- Links a robot's roll drive to its wrist; 500 a year, IP40.
- Datum: wrist centre; x forward, y left, z up, mm.
- Roll output: face x=-189, Ø54, eight M4 on Ø38, Ø4 dowel at z=19, pressed in here. Its flange's screw heads reach x=-188, beyond radius 37.5.
- Cable tube: flange Ø28.03 x 2 at x=-189, nose Ø21.
- Wrist: 64 wide; stop pads, 5 thick, face x=-64.
- Fork plug: blind grommet, shuts a Ø46 hole in a wall of 3 to 5.
- Bend drive: Ø60, flange at y=38, seven M3 on Ø68, none forward. Bearing cap: Ø44, flange at y=-38, four M3 on Ø52.
- Motors, 40 square, 77 long, at z=-10, lie inward from plates at y=±38: M3, 24 x 72, centred x=-97 left, -140.6 right, z=-0.5.
- Covers at y=±44: M3 at (42, 0), (-56, ±40.5).
- Top, z=45.5: M16x1 at (-95, 0); M6 at (-83, ±25), (-97, ±19.5), (-111, ±14), (-122, 0).
- Earth: M4 at (-170, 38, 35.5).
- Zeroing pins Ø3: (-185.5, 41, 30), (34, -38, 0).
- Load: 246 N sideways at x=80; 39 N m roll.

The part is a hollow box that ends in a fork. At 500 a year I sand cast it in A356 round one core and machine the seats.

The side load bends the rear joint with 246 x 0.269 = 66 N m, about 2 x 66 / (8 x 0.019) = 870 N on the worst M4 screw. The metal under those heads is 9 mm thick. A Ø72 boss backs the wall and still passes inside the drive's screw heads.

The screws go in from the front, so the fork's root has a Ø46 hole; their heads span 45 mm. The root lies at x=-69, which puts the faces of the 5 mm pads at -64.

The slot is milled 66 wide, 1 mm clear of the wrist on each side, and flares at its tips to lead it in. The cheeks are 5 mm thick under drive, cap and motor plates, and rise to 11 mm at the rim that carries the covers. The top is 7 mm thick at the ports, for their threads. The dowel hole is reamed to 3.985 for the press fit.

The rear zeroing hole is Ø3 and runs through the 5.5 mm wall into the hollow under the left cover, as its pin goes in from there. Left open, it would miss IP40, since a 1 mm wire could enter. So a push-in rubber plug for a Ø3 hole shuts it after zeroing, pressed in from under the cover. Its stem is at most 5 mm long, to stay inside the wall and clear of the roll drive's side, and its head at most Ø5, as the hole's centre lies only 3 mm out from the cheek's face. The plug is bought, so the model below shows the bare hole.

The part in CadQuery (millimetres):

```python
"""Forearm."""

import math
import cadquery as cq

FORE_LENGTH = 405
GAUGE_PIN = 3  # each axis is zeroed by pinning two reamed holes, whose angle is measured once at the works
DRAFT = 1.2
STOCK = 2
LEAD_IN = 0.5
TIGHT = 0.015
PITCH = {3: 0.5, 4: 0.7, 5: 0.8, 6: 1, 8: 1.25, 10: 1.5}
CLEAR = {3: 3.4, 4: 4.5, 5: 5.5, 6: 6.6}
DOWEL = (4, 10)  # clocks a link on its reducer
SIZE_20 = {"d": 72, "length": 44, "proud": 3, "out_d": 54, "out_pcd": 38, "out_screws": 8, "dowel": DOWEL, "dowel_at": 19}
SIZE_17 = {"d": 60, "pcd": 68}
ROLL_FLANGE = (90, 8)
PILOT_DEPTH = 2
J4_SEAT = 205
TUBE_FLANGE = (28, 2)
TUBE_HOLE = 22
FORE_BACK = -185.5
FORE_R = 47.5
FORE_SEAT = 44
FORK_HALF, FORK_ROOT = 33, -69
FORK_CORNER = 9.6
FORE_WALL, FORE_WEB, FORE_FLOOR_X, ACCESS_D = 4, 38, -180, 46
FORE_WINDOW = (-31, 29)
USER_PORT_X = -95
AIR_PORTS = [(-83, 25), (-97, 19.5), (-111, 14), (-111, -14), (-97, -19.5), (-83, -25), (-122, 0)]
PULLEY_TEETH = 24
BELT_PITCH = 3
BELT_LENGTH = {"J5": 267, "J6": 354}
MOTOR_Z = -10
SLIDE_SCREWS = (24, 72)
CAP_D = 44
CAP_PCD = 52
BEND_GAUGE_R = 34
J4_RING = J4_SEAT + ROLL_FLANGE[1] - SIZE_20["length"]
J4_OUTPUT = J4_RING + SIZE_20["length"] + SIZE_20["proud"] - FORE_LENGTH
BELT_CENTRES = {j: (length - PULLEY_TEETH * BELT_PITCH) / 2 for j, length in BELT_LENGTH.items()}
MOTOR_X = {j: -math.sqrt(c**2 - MOTOR_Z**2) for j, c in BELT_CENTRES.items()}
MOTOR_SIDE = {"J5": 1, "J6": -1}
FRONT, LEFT, RIGHT = (1, 0, 0), (0, 1, 0), (0, -1, 0)


def outline(plane, points):
    """A closed outline on a workplane through these corners. A third number is a corner's radius."""
    arcs = []
    for before, here, after in zip(points[-1:] + points[:-1], points, points[1:] + points[:1]):
        p, r = cq.Vector(*here[:2]), here[2]
        u, v = (cq.Vector(*before[:2]) - p).normalized(), (cq.Vector(*after[:2]) - p).normalized()
        half = u.getAngle(v) / 2
        run = r / math.tan(half)
        arc = [p + u * run, p + (u + v).normalized() * (r / math.sin(half) - r), p + v * run]
        arcs.append([(q.x, q.y) for q in arc])
    wire = plane.moveTo(*arcs[0][0]).threePointArc(*arcs[0][1:])
    for start, middle, end in arcs[1:]:
        wire = wire.lineTo(*start).threePointArc(middle, end)
    return wire.close()


def turned(at, into, profile):
    """Revolves a profile of (depth, radius) about a level axis that starts at a hole's mouth."""
    return cq.Workplane(cq.Plane(at, into, (0, 0, 1))).polyline(profile).close().revolve(360, (0, 0), (1, 0))


def seat(at, into, d, depth):
    """Bored, with a lead-in."""
    r = d / 2
    return turned(at, into, [(0, 0), (0, r + LEAD_IN), (LEAD_IN, r), (depth, r), (depth, 0)])


def blind(at, into, d, depth, pilot, below):
    """A tapped or reamed hole; the pilot drill goes deeper by below."""
    deep = depth + below
    return turned(at, into, [(0, 0), (0, d / 2), (depth, d / 2), (depth, pilot / 2), (deep, pilot / 2), (deep + 0.182 * pilot, 0)])


def ream(at, into, d, depth):
    return blind(at, into, d, depth, round(d - 0.2, 1), 1)


ROLL_GAUGE = (0, 41, 30)  # from the roll axis
FORE_BOSS_D, FORE_BOSS_X = SIZE_20["d"], J4_OUTPUT - PILOT_DEPTH  # the boss backs the rear wall out to the cheeks, inside the heads of the reducer's screws
PORT_Z = FORE_R - 2
FORE_COVER_AT = [(42, 0), (-56, 40.5), (-56, -40.5)]
WEB_DEPTH = FORE_WEB - FORK_HALF
FORK_SLOT = [(FORK_ROOT, -FORK_HALF), (FORE_R - 3, -FORK_HALF), (FORE_R + 3, -FORK_HALF - 2), (75, -FORK_HALF - 2), (75, FORK_HALF + 2),
             (FORE_R + 3, FORK_HALF + 2), (FORE_R - 3, FORK_HALF), (FORK_ROOT, FORK_HALF)]
CHEEK_POCKET = [(38, -38, 37.9), (38, 38, 37.9), (-40, 38, 8), (-48, 35, 8), (-64, 35, 5), (-69, 42, 5), (FORE_FLOOR_X, 42, 8), (FORE_FLOOR_X, -42, 8), (-69, -42, 5),
                (-64, -35, 5), (-48, -35, 8), (-40, -38, 8)]

# drafted both ways from the parting plane y = 0, with a flat back and the boss for the J4 reducer
forearm = (
    cq.Workplane("XZ")
    .moveTo(FORE_BACK - STOCK - 1, -FORE_R)
    .lineTo(0, -FORE_R)
    .threePointArc((FORE_R, 0), (0, FORE_R))
    .lineTo(FORE_BACK - STOCK - 1, FORE_R)
    .close()
    .extrude(FORE_SEAT, taper=DRAFT)
    .mirror("XZ", union=True)
    .cut(cq.Workplane("YZ", origin=(FORE_BACK, 0, 0)).rect(120, 120).extrude(-10))
    .union(cq.Workplane("YZ", origin=(FORE_BOSS_X, 0, 0)).circle(FORE_BOSS_D / 2).extrude(FORE_BACK + 2 - FORE_BOSS_X))
)

# the motor room behind the fork, with its side windows, the pad under the ports and the pad on the rear wall
inner, front = FORE_R - FORE_WALL - 0.5, FORK_ROOT - FORE_WALL
window = (
    cq.Workplane("XY", origin=(FORE_FLOOR_X - 0.5, 0, FORE_WINDOW[0]))
    .box(front - FORE_FLOOR_X, 100, FORE_WINDOW[1] - FORE_WINDOW[0], centered=(False, True, False))
    .edges("|Y")
    .fillet(3)
)
room = (
    cq.Workplane("XY", origin=(FORE_FLOOR_X - 1, 0, 0))
    .box(front - FORE_FLOOR_X + 1, 2 * FORK_HALF, 2 * inner, centered=(False, True, True))
    .edges("|Z")
    .fillet(2)
    .cut(cq.Workplane("XY", origin=(-133, 0, PORT_Z - 7)).box(front + 5 + 133, 2 * FORK_HALF + 10, 10, centered=(False, True, False)))
    .union(window)
    .cut(cq.Workplane("YZ", origin=(FORE_FLOOR_X, 0, 0)).circle(ACCESS_D / 2 + 1).extrude(-5))
)
forearm = (
    forearm.cut(room)
    .cut(cq.Workplane("YZ", origin=(front - 2, 0, 0)).circle(ACCESS_D / 2).extrude(FORE_WALL + STOCK + 4))
    .cut(cq.Workplane("YZ", origin=(FORE_BOSS_X - 5, 0, 0)).circle(TUBE_HOLE / 2).extrude(FORE_FLOOR_X + 4 - FORE_BOSS_X + 5))
)

# the slot of the fork
forearm = forearm.cut(cq.Workplane("XY", origin=(0, 0, -60)).polyline(FORK_SLOT).close().extrude(120).edges("|Z and <X").fillet(FORK_CORNER))

# the hollows under the side covers, and the covers' screws
for way in (1, -1):
    forearm = forearm.cut(outline(cq.Workplane("XZ", origin=(0, way * FORE_WEB, 0)), CHEEK_POCKET).extrude(-way * 12))
    for x, z in FORE_COVER_AT:
        forearm = forearm.cut(blind((x, way * FORE_SEAT, z), (0, -way, 0), 3, 6.5, 3 - PITCH[3], 2 * PITCH[3]))

# the J4 reducer's output and the tube
forearm = (
    forearm.cut(seat((FORE_BOSS_X, 0, 0), FRONT, SIZE_20["out_d"], PILOT_DEPTH))
    .cut(seat((J4_OUTPUT, 0, 0), FRONT, *TUBE_FLANGE))
    .cut(
        cq.Workplane("YZ", origin=(J4_OUTPUT, 0, 0))
        .polarArray(SIZE_20["out_pcd"] / 2, 180 / SIZE_20["out_screws"], 360, SIZE_20["out_screws"])
        .circle(CLEAR[4] / 2)
        .extrude(FORE_FLOOR_X - J4_OUTPUT + STOCK)
    )
    # the J4 reducer is closed behind, so its dowel is pressed into the forearm
    .cut(ream((J4_OUTPUT, 0, SIZE_20["dowel_at"]), FRONT, SIZE_20["dowel"][0] - TIGHT, SIZE_20["dowel"][1] / 2 + 1))
)

# the J5 reducer on the left and the cap on the right
forearm = (
    forearm.cut(seat((0, FORE_WEB, 0), RIGHT, SIZE_17["d"], WEB_DEPTH))
    .cut(cq.Workplane("XZ", origin=(0, FORE_WEB, 0)).polarArray(SIZE_17["pcd"] / 2, 45, 270, 7).circle(3 / 2).extrude(WEB_DEPTH))
    .cut(seat((0, -FORE_WEB, 0), LEFT, CAP_D, WEB_DEPTH))
    .cut(cq.Workplane("XZ", origin=(0, -FORE_WEB, 0)).polarArray(CAP_PCD / 2, 45, 360, 4).circle(3 / 2).extrude(-WEB_DEPTH))
)

# the motor slides and the earth screw
for j, s in MOTOR_SIDE.items():
    forearm = forearm.cut(cq.Workplane("XZ", origin=(MOTOR_X[j], s * FORE_WEB, -0.5)).rarray(*SLIDE_SCREWS, 2, 2).circle(3 / 2).extrude(s * WEB_DEPTH))
forearm = forearm.cut(cq.Workplane("XZ", origin=(-170, FORE_WEB, 35.5)).circle(4 / 2).extrude(WEB_DEPTH))

# the pins go in from under the covers; a rubber plug shuts the rear hole after zeroing
forearm = (
    forearm.cut(ream((FORE_BACK, ROLL_GAUGE[1], ROLL_GAUGE[2]), FRONT, GAUGE_PIN, FORE_FLOOR_X - FORE_BACK + 1))
    .cut(ream((BEND_GAUGE_R, -FORE_WEB, 0), LEFT, GAUGE_PIN, WEB_DEPTH + 1))
)

# the user port and the air ports, in their pocket
forearm = (
    forearm.cut(cq.Workplane("XY", origin=(-103, 0, PORT_Z)).box(56, 64, 5, centered=(True, True, False)).edges("|Z").fillet(8))
    .cut(cq.Workplane("XY", origin=(USER_PORT_X, 0, PORT_Z)).circle(16 / 2).extrude(-7))
    .cut(cq.Workplane("XY", origin=(0, 0, PORT_Z)).pushPoints(AIR_PORTS).circle(6 / 2).extrude(-7))
)

result = forearm
```
